A 48 g camera tilts 60° up and down behind a clear dome, and this part carries it; 2,400 are needed a year, for use in dry air. The tilt axis is the datum and passes through the dome's centre; the dome's inside radius is 36 mm. Two pivots lie on the axis. Their 4 mm shoulders end 19 mm either side of the middle, and M3 ends reach 4 mm further in. On the right pivot a gear bears against this part at 19 mm, with two M2 screws 6.8 mm from the axis, and drives it with up to 0.24 N m. The camera has four M2 threads on an 18 x 24 mm pattern, a 32 mm square board, and a 22 mm wide lens that ends 43 mm ahead of its mounting face. Its 2 mm cable leaves from the middle of the back. Fixed parts begin 23.9 mm behind the axis.

The space between lens and dome settles the shape. The yoke is a U of 2 mm sheet whose back lies 14 mm behind the axis. The lens then ends 31 mm ahead of it, and its edge swings at √(31² + 11²) = 32.9 mm, inside the dome's 36 mm. With the back only 10 mm behind, the edge would swing at 36.7 mm and strike.

Toward the rear, the back plate's corners swing at √(14² + 16²) = 21.3 mm, clear of the fixed parts at 23.9 mm.

Both ears stand 19 mm from the middle, where the pivots' shoulders end, and are tapped M3. The right ear also has two M2 threads for the gear; at full torque each screw carries 0.24/(2 × 0.0068) = 18 N.

The back has four 2.4 mm holes for the camera and a 10 mm hole for its cable. Laser cutting and two bends in 5052 make it without a tool of its own.

The model, in CadQuery:

```python
"""Camera yoke. The origin is the middle of the back's rear face, z toward the lens; the tilt axis runs along x at z = 14."""

import math
import cadquery as cq

CLEAR = {2: 2.4, 2.5: 2.9, 3: 3.4, 4: 4.5, 5: 5.5}
SHEET, BEND_R = 2, 2
YOKE_X, YOKE_BACK, YOKE_HALF, YOKE_EAR = 19, 14, 16, 10
GEAR_SCREW_R = 6.8
CAMERA_SCREWS = (9, 12)


def polar(r, angle, centre=(0, 0)):
    return centre[0] + r * math.cos(math.radians(angle)), centre[1] + r * math.sin(math.radians(angle))


def upstand(face, height):
    """Section of a bend and its flange in sheet: face is the flange's outside, height counts from the plate's back."""
    out = BEND_R + SHEET
    root = face - out
    return (
        cq.Workplane("XZ")
        .moveTo(root, 0)
        .threePointArc(polar(out, -45, (root, out)), (face, out))
        .lineTo(face, height)
        .lineTo(face - SHEET, height)
        .lineTo(face - SHEET, out)
        .threePointArc(polar(BEND_R, -45, (root, out)), (root, SHEET))
        .close()
    )


def ears(face, axis, half):
    """Two flanges at x = face and -face, with round ends about a cross axis at that height."""
    end = cq.Workplane("YZ", origin=(face, 0, axis)).circle(half).extrude(-SHEET)
    ear = upstand(face, axis).extrude(half, both=True).union(end)
    return ear, ear.mirror("YZ")


def camera_yoke_plate():
    root = YOKE_X - BEND_R - SHEET
    return (
        cq.Workplane("XY")
        .rect(2 * (root - 2), 2 * YOKE_HALF)
        .extrude(SHEET)
        .edges("|Z")
        .fillet(2)
        .union(cq.Workplane("XY").rect(2 * root, 2 * YOKE_EAR).extrude(SHEET))
        .faces(">Z")
        .workplane(origin=(0, 0, 0))
        .hole(2 * 5)
        .faces(">Z")
        .workplane(origin=(0, 0, 0))
        .rarray(2 * CAMERA_SCREWS[0], 2 * CAMERA_SCREWS[1], 2, 2)
        .hole(CLEAR[2])
    )


right, left = ears(YOKE_X, YOKE_BACK, YOKE_EAR)
pivot = cq.Workplane("YZ", origin=(0, 0, YOKE_BACK)).circle(3 / 2).extrude(YOKE_X + 1, both=True)
gear_screws = (
    cq.Workplane("YZ", origin=(YOKE_X, 0, YOKE_BACK))
    .pushPoints([(s * GEAR_SCREW_R, 0) for s in (1, -1)])
    .circle(2 / 2)
    .extrude(-SHEET)
)

result = camera_yoke_plate().union(right).union(left).cut(pivot).cut(gear_screws)
```
